- Job: the standing place at the back of a child's tricycle, for a passenger's two feet or one scooting foot.
- Datum: the middle of the rear axle, with x to the side and y forward.
- Axle: a fixed 12 mm steel rod along x. It is the only support.
- Frame legs: 28 mm tubes centred at x = ±173, which hold the axle and lean forward 22 degrees.
- Tyres: inner faces at x = ±214.
- Reach no further than 90 mm behind the axle: the further back a passenger stands, the sooner the tricycle tips.
- Load: a 45 kg child, 441 N, standing anywhere on it in wet shoes.
- Outdoors, in rain.
- 20,000 a year.

The step needs a broad, stiff, grippy top on a single rod. I press it from 2 mm S235 sheet, which welds to the axle and takes enamel. The plan is 338 mm wide and about 111 mm deep, and narrows to pass between the frame's legs.

A skirt 20.5 mm deep stiffens the edge. Two notches 12.2 mm wide in its sides drop over the axle and are welded there. They lie 154 mm from the middle, 5 mm inside the legs, so the load enters the rod beside its support.

Two pads, 102 by 75 mm, rise 3 mm and carry six cross ribs each, 1.2 mm high, for wet soles. Three lengthwise ribs stiffen the middle. The welds are the weak place: I estimate first yield at about 600 N on the pads, and a load on the rear edge alone needs a test.

CAD program (FreeCAD, mm):

```python
"""Step. Two notches in its skirt drop over the axle, whose centre lies 11.5 mm below z = 0, the plate's top face beside the pads."""

import math
import FreeCAD as App
import Part
from FreeCAD import Vector

SLIP = 0.2
ROD_D = 12
AXLE_L = 537
STEP_PLAN = [(0, -80, 200), (90, -57, 150), (169, -54, 12), (169, -33, 10), (155, -10, 12), (151, 37, 18)]
STEP_T, STEP_TOP, STEP_SKIRT, STEP_EDGE = 2, 11.5, 20.5, 5.5
PAD_X, PAD_Y, PAD_L, PAD_W, PAD_CORNER, PAD_H, PAD_TAPER = 89, -8, 102, 75, 12, 3, 64
TREADS, TREAD_PITCH, TREAD_L, TREAD_R, TREAD_H = 6, 10, 68, 4.5, 1.2
RIBS, RIB_PITCH, RIB_Y, RIB_L, RIB_R, RIB_H = 3, 12.5, -13, 74, 8, 2


def plan(half):
    """An outline that is symmetric about x = 0, from the rounded corners of its right half."""
    corners = half + [(-x, y, r) for x, y, r in reversed(half) if x]
    points = [Vector(x, y, 0) for x, y, _ in corners]
    arcs = []
    for i, (_, _, r) in enumerate(corners):
        corner = points[i]
        before = (points[i - 1] - corner).normalize()
        after = (points[(i + 1) % len(points)] - corner).normalize()
        inward = (before + after).normalize()
        angle = before.getAngle(after) / 2
        setback = r / math.tan(angle)
        middle = corner + inward * (r / math.sin(angle) - r)
        arcs.append(Part.Arc(corner + before * setback, middle, corner + after * setback))
    edges = []
    for arc, following in zip(arcs, arcs[1:] + arcs[:1]):
        edges += [arc.toShape(), Part.LineSegment(arc.EndPoint, following.StartPoint).toShape()]
    return Part.Wire(edges)


def bead(radius, length):
    """A round rib along x with ball ends."""
    end, diagonal = length / 2, radius * math.sqrt(0.5)
    right, top_right = Vector(end + radius, 0, 0), Vector(end, radius, 0)
    left, top_left = Vector(-end - radius, 0, 0), Vector(-end, radius, 0)
    profile = Part.Wire([
        Part.Arc(right, Vector(end + diagonal, diagonal, 0), top_right).toShape(),
        Part.LineSegment(top_right, top_left).toShape(),
        Part.Arc(top_left, Vector(-end - diagonal, diagonal, 0), left).toShape(),
        Part.LineSegment(left, right).toShape(),
    ])
    return Part.Face(profile).revolve(Vector(0, 0, 0), Vector(1, 0, 0), 360)


def tapered_pad(length, width):
    inset = PAD_H * math.tan(math.radians(PAD_TAPER))
    x, y = length / 2, width / 2
    bottom = plan([(x, -y, PAD_CORNER), (x, y, PAD_CORNER)])
    x, y, r = x - inset, y - inset, PAD_CORNER - inset
    top = plan([(x, -y, r), (x, y, r)]).translated(Vector(0, 0, PAD_H))
    return Part.makeLoft([bottom, top], True, True)


def step_form(t):
    outline, tread, rib = Part.Face(plan(STEP_PLAN)), bead(TREAD_R - t, TREAD_L), bead(RIB_R - t, RIB_L)
    if t:
        outline = outline.makeOffset2D(-t).Faces[0]
    form = outline.translated(Vector(0, 0, -STEP_SKIRT)).extrude(Vector(0, 0, STEP_SKIRT - t))
    top_edges = [e for e in form.Edges if e.CenterOfMass.z > -t - 0.01]
    form = form.makeFillet(STEP_EDGE - t, top_edges)
    pad = tapered_pad(PAD_L - t / 2, PAD_W - t / 2)
    parts = []
    for x in (-PAD_X, PAD_X):
        parts.append(pad.translated(Vector(x, PAD_Y, -t)))
        for i in range(TREADS):
            y = PAD_Y + (i - (TREADS - 1) / 2) * TREAD_PITCH
            parts.append(tread.translated(Vector(x, y, PAD_H + TREAD_H - TREAD_R)))
    rib = rib.rotated(Vector(0, 0, 0), Vector(0, 0, 1), 90)
    for i in range(RIBS):
        x = (i - (RIBS - 1) / 2) * RIB_PITCH
        parts.append(rib.translated(Vector(x, RIB_Y, RIB_H - RIB_R)))
    return form.multiFuse(parts).removeSplitter()


shell = step_form(0).cut(step_form(STEP_T))

notch_r = (ROD_D + SLIP) / 2
notch_x, notch_bottom = -AXLE_L / 2, -STEP_SKIRT - 1
notch_start = Vector(notch_x, -notch_r, -STEP_TOP)
notch_end = Vector(notch_x, notch_r, -STEP_TOP)
notch_arc = Part.Arc(notch_start, Vector(notch_x, 0, notch_r - STEP_TOP), notch_end).toShape()
notch_sides = Part.makePolygon([
    notch_end,
    Vector(notch_x, notch_r, notch_bottom),
    Vector(notch_x, -notch_r, notch_bottom),
    notch_start,
])
notches = Part.Face(Part.Wire([notch_arc] + notch_sides.Edges)).extrude(Vector(AXLE_L, 0, 0))

result = shell.cut(notches).removeSplitter()
Part.show(result)
```
